- Floor of an instrument's middle cabinet: air supply behind, reagent bottles in front. In mm: x from mid-width, y forward from the rear plane, z up from the underside.
- It lies flat on the lower cabinet, whose M4 studs stand up at x ±110, y 60 and 250.
- Side walls, permanent joint: inner faces at x ±251.6. Their rear flanges leave x ±215 open.
- Rear panel bears at y 1.2, above z 26; one M4 screw at x 0, z 45.
- Connector plate, M4 at x -160 and -70, y 28. Its connectors pass rearward at x -198 to -19, from z 33 up.
- Compressor, 1.6 kg: M4 at x 10 and 150, y 110 and 210. Air receiver: M4 at x -120, y 120 and 200.
- Partition foot: y 280 to 300.
- A drip pan, up to 50 N full, slides in from the front.
- Drain hose in a 16 mm grommet: x 232, y 420.
- Front limit y 584. Leaks of water, ethanol or oil. Make 250 yearly.

This floor is mostly a mounting plate. It rests on the cabinet below, so 1.21 mm steel is enough. It is turret punched, folded, welded to walls and partition, and powder coated against leaks.

No screw head may stand out underneath, or the cabinet would rock. Compressor, receiver and connector plate are therefore held on eight self-clinching studs, pressed into 4 mm holes and flush below. The four studs of the lower cabinet come up through 5.5 mm holes, which leave 0.75 mm all round for the error of two welded cabinets.

The sides are folded up 26 mm, to be spot welded to the walls. The front edge stays flat, so that the drip pan slides in without a step.

The rear flange is 56 mm high to the right of x -13. There it backs the lower edge of the panel and holds its screw in an extruded collar. To the left it is cut down to 26 mm, because the lowest connector begins at 33 mm.

The walls' rear flanges leave an opening of 430 mm. A rear flange of that width would have no play, and a small folding error would hold the walls off the sides that are to be spot welded. The flange is therefore 429 mm wide, to x ±214.5, which leaves 0.5 mm free at each end.

CAD program (build123d, mm):

```python
"""Fluidics floor."""

from build123d import *

UP = Rot(0, 0, 0)
REAR = Rot(90, 0, 0)
UNDER = (Align.CENTER, Align.CENTER, Align.MAX)


def grid(xs, ys, zs, facing=UP):
    """Places at each x, y and z. A fastener's place is the face that its head bears on."""
    xs, ys, zs = (v if isinstance(v, (list, tuple)) else [v] for v in (xs, ys, zs))
    return [Pos(x, y, z) * facing for x in xs for y in ys for z in zs]


def on(frames, places):
    """The places, repeated in each frame."""
    frames, places = (v if isinstance(v, list) else [v] for v in (frames, places))
    return [frame * place for frame in frames for place in places]


def both(v):
    return -v, v


T = 1.21  # cabinets and covers
COLLAR = 1.2  # height of an extruded, tapped collar
W = 508
D = 586
INSIDE_X = W / 2 - 2 * T
REAR_OPEN = 215
SKIRT = 56
SILL = 26
FLUID_FLOOR_SCREWS = grid(0, 0, 45, REAR)
STACK_STUDS = grid(both(110), (60, 250), -T)
DRAIN_X, DRAIN_Y = 232, 420  # where the drain hose goes down
COMPRESSOR, COMPRESSOR_HOLES = Pos(80, 160, T), grid(both(70), both(50), 0)
RECEIVER, RECEIVER_HOLES = Pos(-120, 160, T), grid(0, both(40), 0)
BULKHEAD_X = (-208, -13)
BULKHEAD_STUDS = grid((-160, -70), 28, 0)


def prism(axis, points, start, end, radii=()):
    """An outline drawn along x (y, z), y (x, z) or z (x, y); radii: pairs of corner and radius."""
    plane = {"x": Plane.YZ.offset(start), "y": Plane.XZ.offset(-end), "z": Plane.XY.offset(start)}[axis]
    with BuildPart() as body:
        with BuildSketch(plane) as outline:
            Polygon(*points, align=None)
            for corner, radius in radii:
                fillet(outline.vertices().sort_by_distance((*corner, 0))[0], radius)
        extrude(amount=end - start, dir=plane.z_dir)
    return body.part


def fold(axis, points, t, start, end, radius=None):
    """Sheet folded square along one face's line; the metal lies to the left of the line."""
    line, radius = [Vector(p) for p in points], radius or t
    left = [Vector(), *((b - a).normalized().rotate(Axis.Z, 90) * t for a, b in zip(line, line[1:])), Vector()]
    other = [p + a + b for p, a, b in zip(line, left, left[1:])]
    radii = []
    for k in range(1, len(line) - 1):
        outer, inner = (line[k], other[k]) if left[k].cross(left[k + 1]).Z > 0 else (other[k], line[k])
        radii += [((outer.X, outer.Y), radius + t), ((inner.X, inner.Y), radius)]
    add(prism(axis, [(p.X, p.Y) for p in line + other[::-1]], start, end, radii))


def block(xs, ys, zs, mode=Mode.ADD):
    with Locations((sum(xs) / 2, sum(ys) / 2, sum(zs) / 2)):
        Box(*(abs(b - a) for a, b in (xs, ys, zs)), mode=mode)


def notch(xs, ys, zs):
    block(xs, ys, zs, Mode.SUBTRACT)


def holes(places, d, depth=6):
    with Locations(places):
        Cylinder(d / 2, 2 * depth, mode=Mode.SUBTRACT)


def collars(places, m, grip, t):
    """Extruded and tapped holes in a sheet that lies grip under the screws' heads."""
    with Locations(on(places, Pos(0, 0, -grip))):
        Cylinder((m + t) / 2, t + COLLAR, align=UNDER)
        Cylinder(m / 2, t + COLLAR, align=UNDER, mode=Mode.SUBTRACT)


with BuildPart() as piece:
    fold("x", [(T, SKIRT), (T, 0), (D - 5, 0)], T, *both(REAR_OPEN - 0.5))  # play between the walls' rear flanges
    notch((-W, BULKHEAD_X[1]), (0, 5), (SILL, SKIRT))
    fold("y", [(-INSIDE_X, SILL), (-INSIDE_X, 0), (INSIDE_X, 0), (INSIDE_X, SILL)], T, 5, D - 5)
    collars(FLUID_FLOOR_SCREWS, 4, T, T)
    holes(STACK_STUDS, 5.5)
    holes(BULKHEAD_STUDS + on(COMPRESSOR, COMPRESSOR_HOLES) + on(RECEIVER, RECEIVER_HOLES), 4)
    holes(Pos(DRAIN_X, DRAIN_Y, 0), 16)

result = piece.part
```
